The clear door of a laboratory instrument turns through 149° on this part, which joins the pane to its two pivots. It lies in a recess 251 mm wide whose floor is 8 mm behind the pivot axis; from the middle of that axis, 3 mm pivots come in from both sides as far as x = ±112, and the left one has a flat and a brake of 0.5 N m that holds the door wherever it is let go. The plastic pane is 3.2 mm thick, with its inner face 3.5 mm behind the axis, and its upper edge, 198 mm wide, reaches 3.7 mm past the axis and has 3.4 mm holes at x = -82, 0 and 82. Users wipe it with 70% ethanol; we build 1,000 instruments a year.

The brake only holds the door if pivot, bar and pane turn as one, so each joint here must be free of play. I start from 14.3 mm round 6061-T6 rod, sawn to 250 mm: its radius of 7.1 mm clears the recess's floor by 0.9 mm, and 0.5 mm remains at each end. Left bare, it bears wiping with ethanol.

A slot 204 mm long and 11 mm deep takes the pane's edge. It is 0.4 mm wider than the pane, so three M3 screws press the pane against its outer wall. Their threads lie in the thicker outer half, 5.9 mm or about two diameters long, and stop 1.5 mm below the surface, so the outside stays smooth.

The slot leaves (250 - 204)/2 = 23 mm solid at each end for the reamed 3 mm pivot holes. An M3 set screw 4 mm from each end locks the pivot; on the left it bears on the flat and so carries the brake's 0.5 N m.

The model, in FreeCAD:

```python
"""Hinge bar."""

import FreeCAD as App
import Part
from FreeCAD import Vector

PIVOT_L = 20
BAR_D, BAR_L, BAR_SLOT, BAR_SLOT_END, BAR_SEAT_D, BAR_THREAD, BAR_SCREWS, BAR_GRUB = 14.287, 250, 204, 4, 7.4, 5.6, (-82, 0, 82), 121
PANE_T = 3.175
PANE_Z = -3.5
PANE_PLAY = 0.4

X = Vector(1, 0, 0)


def under(x, top, d):
    """A vertical cylinder whose top is at that height, long enough to leave the bar below."""
    return Part.makeCylinder(d / 2, BAR_D, Vector(x, 0, top - BAR_D))


bar = Part.makeCylinder(BAR_D / 2, BAR_L, Vector(-BAR_L / 2, 0, 0), X)

slot = Part.makeBox(BAR_SLOT, BAR_D, PANE_T + PANE_PLAY,
                    Vector(-BAR_SLOT / 2, BAR_SLOT_END - BAR_D, PANE_Z - PANE_PLAY))
corners = [e for e in slot.Edges if e.BoundBox.YLength > BAR_D / 2]
bar = bar.cut(slot.makeFillet(PANE_T / 2, corners))

for x in BAR_SCREWS:  # the screws bear on the pane, and clamp it to the slot's far wall
    for d, top in ((BAR_SEAT_D, PANE_Z), (3, BAR_THREAD)):
        bar = bar.cut(under(x, top, d))

for x in (-BAR_L / 2, BAR_L / 2 - PIVOT_L):
    bar = bar.cut(Part.makeCylinder(3 / 2, PIVOT_L, Vector(x, 0, 0), X))
for s in (-1, 1):
    bar = bar.cut(under(s * BAR_GRUB, 0, 3))

result = bar
Part.show(result)
```
